Design the lever through which a pushrod turns the left elevon of a foam slope glider, 300 a year. The datum is the point straight below the elevon's hinge, on the line of its underside, in mm: the foam starts about 5 aft, behind the notch under the hinge; it has a slot 1.5 wide and 4.5 deep from 16 to 39 aft, and a carbon strip that must stay whole crosses about 11 aft. The rod's clevis, with a 1.5 pin and 2.6 between its prongs, pushes and pulls fore and aft 14 below the datum with up to 34 N. Because the hinge is swept 20°, the lever also leans about 8° sideways at full travel, and the glider may sit in a car at 60 °C.

PLA would soften in the car, so the horn is printed in PETG. Its inboard face is flat, so it can print lying down with the layers in the plane of the load.

The blade is 1.5 mm thick to fit the slot. That leaves 1.1 mm of side play in the clevis, which the sideways lean needs. For the same reason the pin holes are drilled to 1.8 mm. One hole is at 14 mm, and a second at 9 mm gives more throw.

The blade widens to 26 mm at the skin: 34 N × 14 mm on 1.5 × 26² / 6 mm³ is about 3 MPa. At the pin, 34 N on 1.5 × 1.5 mm² is 15 MPa.

The tongue starts 16 mm aft, so it misses the carbon strip. The blade and a flange, 6 mm wide and 2 mm thick, reach forward over the strip to 7 mm aft. The flange adds 190 mm² of glue area and steadies the blade sideways.

CAD program (build123d, mm):

```python
"""Left horn."""

import functools
from build123d import *

PIN_HOLE = 1.8  # in the horn; it leaves the side play that the swept hinge needs
HORN_THICK, HORN_HOLES = 1.5, (9, 14)
HORN_NOSE_R = 2.5
HORN_ROOT = (7, 33)
HORN_TONGUE, HORN_DEPTH = (16, 39), 4.5
HORN_FLANGE_W, HORN_FLANGE_THICK = 6, 2


@functools.cache
def make_left_horn():
    """Blade with two holes under the hinge, a tongue for the elevon's slot and a gluing flange outboard."""
    inner, outer = HORN_HOLES
    middle, length = sum(HORN_TONGUE) / 2, HORN_TONGUE[1] - HORN_TONGUE[0]
    with BuildPart() as horn:
        with BuildSketch(Plane.YZ.offset(-HORN_THICK / 2)) as blade:
            with BuildLine():
                nose = CenterArc((0, -outer), HORN_NOSE_R, 180, 90)
                TangentArc(nose @ 1, (HORN_ROOT[1], 0), tangent=(1, 0))
                Polyline((HORN_ROOT[1], 0), (HORN_ROOT[0], 0), (-HORN_NOSE_R, HORN_NOSE_R / 2 - inner), nose @ 0)
            make_face()
            fillet(blade.vertices().sort_by_distance((-HORN_NOSE_R, HORN_NOSE_R / 2 - inner, 0))[0], HORN_NOSE_R)
            with Locations((middle, -HORN_FLANGE_THICK)):
                Rectangle(length, HORN_FLANGE_THICK + HORN_DEPTH, align=(Align.CENTER, Align.MIN))
            chamfer(blade.vertices().group_by(Axis.Y)[-1], 1)
            with Locations(*((0, -hole) for hole in HORN_HOLES)):
                Circle(PIN_HOLE / 2, mode=Mode.SUBTRACT)
        extrude(amount=HORN_THICK)
        with Locations((HORN_THICK / 2, HORN_ROOT[0], 0)):  # it reaches over the carbon strip
            Box(HORN_FLANGE_W, HORN_TONGUE[1] - HORN_ROOT[0], HORN_FLANGE_THICK, align=(Align.MIN, Align.MIN, Align.MAX))
    return horn.part


result = make_left_horn()
```
